- Carries a wheel's gearmotor above the tyre, on the steered pipework of a rover's leg.
- Datum: the vertical column's axis, at the height of the horizontal crank pipe's axis. x runs out along the pipe; y runs toward the motor, on the right when looking out along x.
- Clamp flange on the column: face at x = -69, two M8 holes at y = ±38, 79 up.
- Saddle on the pipe: two M6 threads at x = 60, y = ±37.
- Motor foot: underside 23 below the datum, motor's axis 20 above it; M8 threads at x = 133 and 159, y = 76.8 and 142.8. It must slide 4 mm in and 28 mm out along y to tension the chain.
- Prop from below: M8 at x = 186, y = 164; its top is 29 below the datum.
- Room: pipe elbows reach 23 below the datum, the tyre's top is 40 below. One elbow, 46 across, turns down at x = 120. The chain's near side is at x = 196; from 23 below the datum down, it stays within y = 149, even with the motor fully out.
- Motor 5.3 kg; chain pull up to 1.7 kN, mostly downward.
- Motor cables come in from the column's side.
- Mud; 6 a year.

Only 17 mm lies between the elbows and the tyre, so the motor's floor must be thin yet stand 1.7 kN of chain pull. I use 6 mm S355, which leaves 11 mm above the tyre. One bend turns up a 137 mm wall for the column's flange, so the piece is laser-cut, bent once, tumbled and painted.

The floor is held in three places: by the wall, by the saddle's two screws and by the prop under its outer corner. Without the prop, the chain would pull down on a free edge.

The outline follows its neighbours. A notch keeps the floor back at x = 84 until y = 36, clear of the elbow that turns down. The outer edge stops at x = 188, 8 mm short of the chain. Only past y = 146 does it step out to 197, to give the prop's screw some edge.

Four 9 mm slots, 32 mm between end centres, let the motor slide. An 18 mm hole in the wall, 60 mm above the motor's axis, takes the cables in a grommet. Two 9 mm holes low in the wall stay open.

The part in CadQuery (millimetres):

```python
"""Left drive bracket.

x = 0 is the wall's outer face, 75 behind the column's axis; z = 0 is the floor's underside, 29 below the brief's datum.
The motor lies toward -y, so the brief's y is reversed here.
"""

import math
import cadquery as cq

CLEAR = {3: 3.4, 4: 4.5, 5: 5.5, 6: 6.6, 8: 9, 10: 11, 14: 15.5}  # clearance holes
MOTOR = 86
MOTOR_FOOT_ROWS = (7, 33)
MOTOR_FOOT_BOLTS = 66
LEG_R = 3
FLOOR_Z, FLOOR_T, FLOOR_R = 335, 6, 7.5
FLOOR_TOP = FLOOR_Z + FLOOR_T
UPRIGHT_X, UPRIGHT_H, FLOOR_BACK, FLOOR_FRONT, FLOOR_END, FLOOR_NOTCH = -75, 137, -52, 182, 188, (84, 36)
FLOOR_EAR, FLOOR_EAR_FROM = 197, 146  # carries the strut's screw, past the chain at the end of its take-up
GROMMET_HOLE, GROMMET_UP = 18, 109
SPARE_HOLES, SPARE_UP = (-20, 80), 32  # two open holes low in the upright
FITTING_Z = 407
FITTING_BOLTS = 76
FITTING_BOLT_Z = 36
SADDLE_X = 60
SADDLE_SCREWS = 74
TYRE_D = 324
AXLE_Z = TYRE_D / 2
STRUT_TOP = (186, 164)
CHAIN_PITCH = 12.7
CHAIN_LINKS = 52
TEETH = 13
CHAIN_CENTRES = (CHAIN_LINKS - TEETH) / 2 * CHAIN_PITCH
DRIVE_X, DRIVE_Z = 166, FLOOR_TOP + MOTOR / 2
DRIVE_Y = math.sqrt(CHAIN_CENTRES ** 2 - (DRIVE_Z - AXLE_Z) ** 2)
SLACKEN, TAKE_UP = 4, 28  # the motor's travel in the floor's slots; the take-up adds more than a pitch to the centres

hand = -1
middle = hand * (FLOOR_BACK + FLOOR_FRONT) / 2

notch_x, notch_y = FLOOR_NOTCH
# sizes count from the column
corners = [(UPRIGHT_X, FLOOR_BACK), (notch_x, FLOOR_BACK), (notch_x, notch_y), (FLOOR_END, notch_y), (FLOOR_END, FLOOR_EAR_FROM),
           (FLOOR_EAR, FLOOR_EAR_FROM + FLOOR_EAR - FLOOR_END), (FLOOR_EAR, FLOOR_FRONT), (UPRIGHT_X, FLOOR_FRONT)]
saddle_screws = [(SADDLE_X - UPRIGHT_X, side * SADDLE_SCREWS / 2) for side in (-1, 1)]
slot_y = hand * (DRIVE_Y + (TAKE_UP - SLACKEN) / 2)
motor_slots = [(DRIVE_X - back - UPRIGHT_X, slot_y + side * MOTOR_FOOT_BOLTS / 2) for back in MOTOR_FOOT_ROWS for side in (-1, 1)]

floor = (
    cq.Workplane("XY")
    .polyline([(x - UPRIGHT_X, hand * y) for x, y in corners])
    .close()
    .extrude(FLOOR_T)
    .edges("|Z").edges("not <X")
    .fillet(6)
    .pushPoints(saddle_screws)
    .circle(CLEAR[6] / 2)
    .cutBlind(FLOOR_T)
    .pushPoints(motor_slots)
    .slot2D(SLACKEN + TAKE_UP + CLEAR[8], CLEAR[8], 90)  # chain tension
    .cutBlind(FLOOR_T)
    .pushPoints([(STRUT_TOP[0] - UPRIGHT_X, hand * STRUT_TOP[1])])
    .circle(CLEAR[8] / 2)
    .cutBlind(FLOOR_T)
)

fitting_bolts = [(side * FITTING_BOLTS / 2, FITTING_Z + FITTING_BOLT_Z - FLOOR_Z) for side in (-1, 1)]
spare_holes = [(hand * y, SPARE_UP) for y in SPARE_HOLES]

upright = (
    cq.Workplane("YZ")
    .moveTo(middle, UPRIGHT_H / 2)
    .rect(FLOOR_FRONT - FLOOR_BACK, UPRIGHT_H)
    .extrude(FLOOR_T)
    .edges("|X and >Z")
    .fillet(LEG_R)
    .pushPoints(fitting_bolts + spare_holes)
    .circle(CLEAR[8] / 2)
    .cutBlind(FLOOR_T)
    .pushPoints([(hand * DRIVE_Y, GROMMET_UP)])
    .circle(GROMMET_HOLE / 2)
    .cutBlind(FLOOR_T)
)

# the bend, inside and outside
result = (
    floor.union(upright)
    .edges(cq.selectors.NearestToPointSelector((FLOOR_T, middle, FLOOR_T)))
    .fillet(FLOOR_R)
    .edges(cq.selectors.NearestToPointSelector((0, middle, 0)))
    .fillet(FLOOR_R + FLOOR_T)
)
```
